Where the rod leaves an air cylinder, one ring has to keep up to 12 bar in and dirt out. The rod is 19.96 mm across and moves at up to 1 m/s; the housing, measured inward from its outer face, is a 31 mm bore 11 mm deep, its last 0.5 mm a chamfer down to 30 mm, with a 33 mm groove from 3 to 6 mm. Friction must be low enough for the cylinder to start at 0.4 bar, the range is -20 to 80 °C, the ring is to be changed without special tools, and 20,000 are made yearly.

TPU resists wear and is elastic enough to snap into the groove, so one moulding can be seal, wiper and its own retainer.

The inner end is a U-cup open to the pressure. Its lips are drawn 0.3 mm into rod and housing, and air presses them harder as pressure rises. At the outer end a thin wiper lip leans on the rod with the same 0.3 mm. Between them the web stands 0.5 mm clear, so only two edges rub and friction stays low.

A 32.8 mm bead snaps into the groove. Its outer side is square to hold against pressure; its inner side slopes. At 12 bar the ring is pushed out with 1.2 MPa × 442 mm² = 530 N, about 5.9 MPa on the bead's shoulder. That is the point to prove by test.

The ring is 10.5 mm long, so it ends where the chamfer at the housing's floor begins. A ring gate at the wiper is trimmed to form its edge.

The model, in CadQuery:

```python
"""Rod seal. z = 0 flush with the housing's outer face, +z inward: wiper outside, U-cup inside, and a bead that snaps into the gland. Only the lips are squeezed; the web stands clear of the rod."""

import cadquery as cq

LEAD = 0.5  # chamfer at the floor of the housing's bore; the ring stops short of it
GLAND_D = 31
GLAND_DEPTH, BEAD_GROOVE_D, BEAD_GROOVE_FROM, BEAD_GROOVE_W = 11, 33, 3, 3
LIP_SQUEEZE = 0.3
LIP_T, LIP_TIP_L, LIP_TIP_BEVEL = 0.7, 0.4, 0.2  # a lip runs on past its sealing edge, to where the mould parts
HEEL_GAP = 0.5  # between a seal's body and what slides past it
ROD_WEB_FROM, ROD_WEB_TO, WIPER_T = 3, 7, 1
ROD_D = 19.96  # 20 f8; X20Cr13, bought quenched and tempered


def half_section(outline):
    """The face to revolve about z."""
    return cq.Workplane("XZ").polyline(outline).close()


web, gland, bead = ROD_D / 2 + HEEL_GAP, GLAND_D / 2, BEAD_GROOVE_D / 2 - 0.1
inner, outer, end = ROD_D / 2 - LIP_SQUEEZE, gland + LIP_SQUEEZE, GLAND_DEPTH - LEAD
edge = end - LIP_TIP_L
seal = half_section([(gland - 1.8, 0), (gland, 0), (gland, BEAD_GROOVE_FROM), (bead, BEAD_GROOVE_FROM), (bead, BEAD_GROOVE_FROM + 1),
                     (gland, BEAD_GROOVE_FROM + BEAD_GROOVE_W), (gland, ROD_WEB_TO), (outer, edge), (gland, end), (gland - 0.6, end), (gland - 1.3, ROD_WEB_TO),
                     (web + 0.9, ROD_WEB_TO), (inner + LIP_T, end), (inner + LIP_TIP_BEVEL, end), (inner, edge), (web, ROD_WEB_TO),
                     (web, ROD_WEB_FROM), (inner, 0), (inner + WIPER_T, 0), (web + 1.1, ROD_WEB_FROM), (gland - 2.5, ROD_WEB_FROM)]).revolve(360, (0, 0, 0), (0, 1, 0))

result = seal
```
